A robot's counterbalance cylinder pulls with up to 39 kN and rocks through less than 30° on a fixed pin, and this eye joins the two. Its bearing is a sealed roller bearing of 40 x 68 x 38 mm, whose inner ring is held between a flat face and a support ring; the eye must touch neither. The cylinder ends in an M24 x 1.5 stud 28 mm long, the first 4 mm of it a relief, below a shoulder of 68 mm diameter. That shoulder must seat 75 mm from the pin's axis, and the thread is tightened to 200 Nm and must not work loose. It works in a dusty hall; make 400 a year.

The bearing is 38 mm wide and its inner ring is clamped, so I make the eye 36 mm. It then stands 1 mm back on each side and rocks free. Plate S355 suits it: the outline is flat, and bore and thread are machined from it.

Round the 68 mm bore I leave a wall of 22 mm. Two such walls, 36 thick, carry 39 kN at 25 MPa. That is more than strength needs, and it keeps the ring round the bearing stiff. The shank is 56 mm wide, which leaves about 1,560 mm² beside the thread, again at 25 MPa. Radii of 10 mm blend it into the ring.

The M24 x 1.5 thread is 30.5 mm deep, so the stud never bottoms and the shoulder always seats. The drilled hole is 35 mm deep and stops 6 mm short of the bearing's bore. Its floor must be cut flat, as drawn, with a flat-bottomed drill or an end mill: the point of a common 118° drill of 22.5 mm is 6.8 mm long and would break through. An M6 set screw, 18 mm in from the mouth, bears on the stud and locks it.

The model, in FreeCAD:

```python
"""Cylinder eye."""

import math
import FreeCAD as App
import Part
from FreeCAD import Vector

PITCH = {3: 0.5, 4: 0.7, 5: 0.8, 6: 1, 8: 1.25, 10: 1.5, 12: 1.75, 16: 2, 18: 1.5, 24: 1.5}

EYE_WIDE = 36
EYE_BEARING = (40, 68, 38)
ROD_THREAD = 24
ROD_EYE_REACH = 75
ROD_END = 28


def outline(radius, half, corner):
    """A face of the eye's rim and shank, with a fillet where they meet."""
    center = Vector(-math.sqrt((radius + corner) ** 2 - (half + corner) ** 2), half + corner, 0)
    side = Vector(center.x, half, 0)
    rim = center * (radius / (radius + corner))
    crown = center + ((side - center) + (rim - center)).normalize() * corner
    side_low, crown_low, rim_low = [Vector(p.x, -p.y, 0) for p in (side, crown, rim)]
    end, end_low = Vector(-ROD_EYE_REACH, half, 0), Vector(-ROD_EYE_REACH, -half, 0)
    edges = [
        Part.LineSegment(end_low, side_low).toShape(),
        Part.Arc(side_low, crown_low, rim_low).toShape(),
        Part.Arc(rim_low, Vector(radius, 0, 0), rim).toShape(),
        Part.Arc(rim, crown, side).toShape(),
        Part.LineSegment(side, end).toShape(),
        Part.LineSegment(end, end_low).toShape(),
    ]
    return Part.Face(Part.Wire(edges))


def eye(radius, half):
    """A bearing eye about z, whose tapped shank reaches along -x."""
    face = outline(radius, half, 10)
    face.translate(Vector(0, 0, -EYE_WIDE / 2))
    piece = face.extrude(Vector(0, 0, EYE_WIDE))
    bore = Part.makeCylinder(EYE_BEARING[1] / 2, EYE_WIDE + 2, Vector(0, 0, -EYE_WIDE / 2 - 1))

    # The rod's thread; its drill goes three pitches deeper than the tap
    pitch = PITCH[ROD_THREAD]
    depth = ROD_END + 2.5
    mouth = Vector(-ROD_EYE_REACH, 0, 0)
    thread = Part.makeCylinder(ROD_THREAD / 2, depth, mouth, Vector(1, 0, 0))
    pilot = Part.makeCylinder((ROD_THREAD - pitch) / 2, depth + 3 * pitch, mouth, Vector(1, 0, 0))

    # The lock screw's thread, from below into the rod's
    lock = Part.makeCylinder(
        6 / 2, (EYE_WIDE - ROD_THREAD) / 2 + 0.5, Vector(18 - ROD_EYE_REACH, 0, -EYE_WIDE / 2)
    )

    for cutter in (bore, thread, pilot, lock):
        piece = piece.cut(cutter)
    return piece.removeSplitter()


result = eye(56, 28)
Part.show(result)
```
